To lower a jack, this slide drops 27 mm down the front of a runner and draws two pins in turn, each by at least 9 mm within half of a 22.2 mm step. Heights are from the upper pin's axis with the slide raised, and depths are in front of the bar's middle plane: the runner's face is at 19 mm, and the pins' 5 mm cross pins have their near sides at 26 mm, at heights 0 and 40.2 below (down to 72.7 as the handle is pumped), open to the slide from 10 to 23.5 mm right. A box 26 mm wide on the runner guides it from 48 mm up, a spring of 12.2 mm inside diameter pushes it down with 57 N at 27 mm depth, and a latch 7 mm thick, its back at 41 mm, must lift and hold it 6 mm right and 79 up. The slide's drop ends on the upper cross pin's seat, 12 mm up and left of the rail's gap, and the slide passes between a boss that reaches in to 20.3 mm left and an ear 28 mm right. It works oiled, outdoors, 3,000 a year.

Half a step is 11.1 mm, and a ramp has to gain its height in about that distance. I make both ramps 10.8 mm high at 44 degrees. The rail lies 0.5 mm behind the cross pins, so they are drawn up to 10.3 mm. The ramps are 55.5 mm apart, two and a half steps, so that each pin is out as it passes its own seat.

The rail is 11.5 mm wide, with 1 mm a side in its gap. Above it, a frame with a 27.6 mm window runs along the guide box with 0.8 mm a side. A pip 10.5 mm across on the sill centres the spring.

A flange reaches forward over the latch. Under it stands a rounded tooth of 2.6 mm radius, which can drop into a notch and stay.

With that much play nothing needs machining. The slide is a sand casting in ductile iron, used as cast and painted.

The part in CadQuery (millimetres):

```python
"""Cam bar."""

from math import radians, sin, tan
import cadquery as cq

DRAFT = 1.5
WEB = 8
PITCH = 22.2
PIN_TIP_Y = WEB / 2
CROSS_D = 5
CROSS_Y = -28.5
PIN_LIFT = PIN_TIP_Y + WEB / 2 + 2.3  # clear of the web, with the runner's play and the casting's error
OVERTRAVEL = 4.2  # with the handle up, the lower pin clears its seat by this much; play and tilt take up to 2.5, and a clamp at the top of the bar 1
PIN_GAP = 2 * PITCH - OVERTRAVEL
WALL_Y = 19
SEAT_Y = CROSS_Y + CROSS_D / 2
SEAT_X = 10
POST_X = (-11, 23.5)
BOX_W = 26
LATCH_Y = -41
LATCH_T = 7
CAM_Y, RAIL_Y, RAIL_X, TAIL_Z = -WALL_Y - 0.4, SEAT_Y + 0.5, (SEAT_X + 1, POST_X[1] - 1), -94
FRAME_X, FRAME_Y, WINDOW_W, SILL_Z, FLANGE_Z = (-19.5, 26.5), LATCH_Y + 0.5, BOX_W + 1.6, (39, 44.5), (81.5, 88)
TOOTH_AT = (6, 79)
TOOTH_R = 2.6
TOOTH_ANGLE = 35
RAMP_H, RAMP_ANGLE = PIN_LIFT + 0.5, 44  # half a pitch of ramp draws a pin clear of the web, also at the end of the runner's play
RAMP_FOOT = 1 - PIN_GAP
RAMPS = [(RAMP_FOOT, -12.5), (RAMP_FOOT + 2.5 * PITCH, 30)]  # foot, and end of the flat top; each pin is out as it passes its own seat
REVERSING_Y, PIP_D, PIP_H = -WALL_Y - 8, 10.5, 4  # a pip on the sill seats the spring


def outline(corners):
    """A polygon of (x, y, radius) corners, rounded."""
    shape = cq.Sketch().polygon([c[:2] for c in corners + corners[:1]])
    for x, y, radius in corners:
        shape = shape.vertices(cq.selectors.NearestToPointSelector((x, y, 0))).fillet(radius).reset()
    return shape


def block(x0, x1, y0, y1, radius):
    return outline([(x0, y0, radius), (x1, y0, radius), (x1, y1, radius), (x0, y1, radius)])


def pad(sketch, y0, y1):
    """A drafted boss on an (x, z) outline, drawn from y0 to y1."""
    return cq.Workplane("XZ", origin=(0, y0, 0)).placeSketch(sketch).extrude(y0 - y1, taper=DRAFT)


def vee(at, angle, rise):
    """The corners of a V of that half angle, in which the nose of the cam bar's tooth would sit."""
    apex = at[1] - TOOTH_R / sin(radians(angle))
    half = (at[1] + rise - apex) * tan(radians(angle))
    return [(at[0] - half, at[1] + rise), (at[0], apex), (at[0] + half, at[1] + rise)]


(left, right), half, top = FRAME_X, WINDOW_W / 2, FLANGE_Z[1]
ramps = [p for foot, end in RAMPS for p in ((RAIL_Y, foot), (RAIL_Y - RAMP_H, foot + RAMP_H / tan(radians(RAMP_ANGLE))), (RAIL_Y - RAMP_H, end), (RAIL_Y, end + 5))]
frame = [(left, SILL_Z[0], 2), (right, SILL_Z[0], 2), (right, top, 2), (half, top, 2), (half, SILL_Z[1], 1), (-half, SILL_Z[1], 1), (-half, top, 2), (left, top, 2)]
tooth = [(*p, r) for p, r in zip(vee(TOOTH_AT, TOOTH_ANGLE, FLANGE_Z[0] - TOOTH_AT[1]), (1, TOOTH_R, 1))]
flange = [(left + 0.6, FLANGE_Z[0], 2), *tooth, (right - 0.6, FLANGE_Z[0], 2), (right - 0.6, top - 0.6, 2), (left + 0.6, top - 0.6, 2)]

above_rail = (
    cq.Workplane("YZ")
    .polyline([(RAIL_Y, TAIL_Z), *ramps, (RAIL_Y, SILL_Z[1]), (LATCH_Y, SILL_Z[1]), (LATCH_Y, TAIL_Z)])
    .close()
    .extrude(right, both=True)
)
pip = (
    cq.Workplane("XY", origin=(0, REVERSING_Y, SILL_Z[1] - 1))
    .circle(PIP_D / 2)
    .extrude(PIP_H + 1, taper=DRAFT)
    .faces(">Z")
    .edges()
    .fillet(2)
)
cam = (
    pad(block(*RAIL_X, TAIL_Z, SILL_Z[1] - 2, 2), CAM_Y, FRAME_Y)
    .cut(above_rail)
    .union(pad(outline(frame), CAM_Y, FRAME_Y))
    .union(pad(outline(flange), FRAME_Y, LATCH_Y - LATCH_T).faces("<Y").edges().fillet(1.5))
    .union(pip)
)

result = cam
```
